In a robot's lift, a post holds the small plate that steadies the top of a ball screw. Datum: the centre of the post's foot on the arm's milled face; x toward the screw, whose axis is at x 60; in mm.

- The top plate's underside is 553 above the foot.
- At both ends: two M8 screws at y ±16 and two 6 mm dowels at x ±6.
- A 6 mm setting pin passes through the post along x, 510 above the foot, into the raised carriage.
- Two belts run round the post. Free room: x −17 to +16, y ±30.
- If the lift is driven against its upper stop, it pushes the top plate up with 3,000 N on the screw's axis.
- Otherwise the post only keeps the turning screw from whipping.
- 400 a year, indoors.

The narrow room between pulley and belts suits a plain bar. I saw it from 25 × 50 mm flat bar of 6061-T6, which needs no milling on its four long faces.

The stall sets the section. 3,000 N at 60 mm bends the bar with 180 N m. Beside the setting-pin hole 44 mm of the width are left: 44 × 25² / 6 = 4,600 mm³, so the stress is 39 MPa, plus 2.7 from the pull. That is far below the yield point. The bar does flex in a stall, but springs back.

Squareness matters more than strength, because a leaning post would bend the screw. Both ends are therefore milled in one set-up, to a length of 553. Each has two M8 threads 18 deep and two dowel holes 9 deep, drilled in a jig; the dowel holes are then reamed in it. The setting-pin hole is reamed right through at 510.

The model, in OpenSCAD:

```openscad
// Upright. Stands inside both belts and steadies the ball screw's top

$fn = 96;
eps = 0.01;

PITCH = 1.25;  // M8
TAP_DRILL = 6.8;
LEAD_IN = 0.5;
DRILL_POINT = 0.3;
TRAY_PAD_Z = 500;
UPRIGHT_SECTION = [25, 50];
TOP_PLATE_Z = 1053;
SETTING_PIN_Z = 1010;
LIFT_PIN_D = 6;

UPRIGHT_H = TOP_PLATE_Z - TRAY_PAD_Z;
END_SCREWS = [[0, 16], [0, -16]];
END_DOWELS = [[-6, 0], [6, 0]];


// Each hole has its mouth at the origin, its z pointing out of the metal.
module tap(d, depth) {
    translate([0, 0, -depth])
        cylinder(d = d, h = depth + eps);
    translate([0, 0, -depth - 2 * PITCH])
        cylinder(d = TAP_DRILL, h = depth + 2 * PITCH + eps);
}

module ream(d, depth, point = 0) {
    rotate_extrude()
        polygon([
            [0, -depth - point],
            [d / 2, -depth],
            [d / 2, -LEAD_IN],
            [d / 2 + LEAD_IN + eps, eps],
            [0, eps]
        ]);
}

module end_holes() {
    // end screws
    for (p = END_SCREWS)
        translate(p) tap(8, 18);

    // dowels
    for (p = END_DOWELS)
        translate(p) ream(6, 9, point = DRILL_POINT * 6);
}


difference() {
    translate([-UPRIGHT_SECTION[0] / 2, -UPRIGHT_SECTION[1] / 2, 0])
        cube([UPRIGHT_SECTION[0], UPRIGHT_SECTION[1], UPRIGHT_H]);

    rotate([180, 0, 0]) end_holes();
    translate([0, 0, UPRIGHT_H]) end_holes();

    // setting pin
    translate([-UPRIGHT_SECTION[0] / 2, 0, SETTING_PIN_Z - TRAY_PAD_Z])
        rotate([0, -90, 0])
            ream(LIFT_PIN_D, UPRIGHT_SECTION[0] + 1);
}
```
